Between the case and lid of a drone's battery pack, a seal must hold IP67 through daily hosing and the shaking of flight. From the middle of the case's rim, with y forward, the right half of the joint's outer edge runs through (49, −87), (67, −74), (67, −44), (119, −44) and (119, 44) mm, with radii of 5, 10, 12, 5 and 5 mm, and the left half mirrors it; inside, the seal must leave free the cell room, ±105.5 by ±40 mm, a plug flange of 72 x 20 mm centred at y = −73, and a vent at (46, −53). Lid screws at (±113, ±38.5) mm pass through collars, 5.8 mm across and 2 mm high, that set the gap, two more at (±32, −90.8) mm, outside the seal, clamp the lid on posts that keep the same gap, and 2,000 packs a year are built.

Collars and posts fix the gap at 2 mm, so I use 3 mm closed-cell EPDM foam: closing the lid squeezes it by a third, however hard the screws are driven.

Round most of the edge the band is 4 mm wide. That brings its inner edge to the cell room at y = ±40 mm and, behind, just to the plug's flange. A 4 mm band could not surround the screws, so each corner grows a pad, 12 x 11.5 mm, with a 6 mm hole that slips over the collar. At least 2.5 mm of foam remains on every side of the hole, and the four collars hold the gasket in place while the lid goes on.

The whole outline, opening and holes are cut in one stroke of a steel-rule die, which leaves a closed ring with no joint to leak.

The model, in build123d:

```python
"""Battery gasket."""

import math
from build123d import *

GASKET_T = 3
GASKET_W = 4
BATTERY_W, BATTERY_L, BATTERY_SCREWS = 238, 88, (226, 77)
NOSE_HALF = [(37, -96, 6), (67, -74, 10), (67, -44, 12)]
CUT = Mode.SUBTRACT


def tan(degrees):
    return math.tan(math.radians(degrees))


def grid(size, x=0, y=0):
    return [(x + i * size[0] / 2, y + j * size[1] / 2) for i, j in ((1, -1), (1, 1), (-1, 1), (-1, -1))]


def both_sides(half):
    """An anticlockwise outline from its right half."""
    return [*half, *[(-x, *rest) for x, *rest in reversed(half) if x]]


def corners_of(points):
    """Each corner with the directions in and out of it, and its radius."""
    spots = [Vector(p[0], p[1]) for p in points]
    for k, point in enumerate(points):
        yield spots[k], (spots[k] - spots[k - 1]).normalized(), (spots[(k + 1) % len(spots)] - spots[k]).normalized(), sum(point[2:])


def inset(points, distance):
    """An anticlockwise outline moved inward."""
    moved = []
    for spot, before, after, radius in corners_of(points):
        spot += Vector(0, 0, 1).cross(before + after) * distance / (1 + before.dot(after))
        moved.append((spot.X, spot.Y, radius and max(radius - distance * math.copysign(1, before.cross(after).Z), 0.3)))
    return moved


def outline(points, plane=Plane.XY):
    """A sketch through corners (x, y) or (x, y, radius)."""
    ends = []
    with BuildLine() as line:
        for spot, before, after, radius in corners_of(points):
            reach = radius * tan(before.get_angle(after) / 2)
            ends.append((spot - before * reach, spot + after * reach))
            if radius:
                TangentArc(*ends[-1], tangent=before)
        for (_, start), (end, _) in zip(ends, ends[1:] + ends[:1]):
            Line(start, end)
    return plane * Face(line.wire())


def bosses(spots, diameter, start, end, angle=0, mode=Mode.ADD, plane=Plane.XY):
    """Round bosses from one height to another, narrowing by the draft angle."""
    height, radius = abs(end - start), diameter / 2
    feet = [Plane(plane.from_local_coords((x, y, start)), plane.x_dir, plane.z_dir * (end - start)) for x, y in spots]
    add([Solid.make_cone(radius, radius - height * tan(angle), height, foot) if angle else Solid.make_cylinder(radius, height, foot) for foot in feet], mode=mode)


def holes(spots, diameter, start, end, angle=0, plane=Plane.XY):
    bosses(spots, diameter, start, end, angle, CUT, plane)


LID_BACK = -87
COLLAR_HOLE = 6
RIM_HALF = [(BATTERY_W / 2, -BATTERY_L / 2, 5), (BATTERY_W / 2, BATTERY_L / 2, 5)]
LID_PLAN = both_sides([(49, LID_BACK, 5), *NOSE_HALF[1:], *RIM_HALF])
LID_ROOM = inset(LID_PLAN, GASKET_W)
SCREW_PAD = [(BATTERY_SCREWS[0] / 2 - 6, BATTERY_L / 2 - GASKET_W), (BATTERY_SCREWS[0] / 2 - 6, BATTERY_SCREWS[1] / 2 - 6, 4), (BATTERY_W / 2 - GASKET_W, BATTERY_SCREWS[1] / 2 - 6)]
LID_OPENING = both_sides([*LID_ROOM[:3], *[(x, -y, *rest) for x, y, *rest in SCREW_PAD], *SCREW_PAD[::-1]])

with BuildPart() as seal:
    extrude(outline(LID_PLAN), GASKET_T, (0, 0, 1))
    extrude(outline(LID_OPENING), GASKET_T, (0, 0, 1), mode=CUT)
    holes(grid(BATTERY_SCREWS), COLLAR_HOLE, 0, GASKET_T)

result = seal.part
```
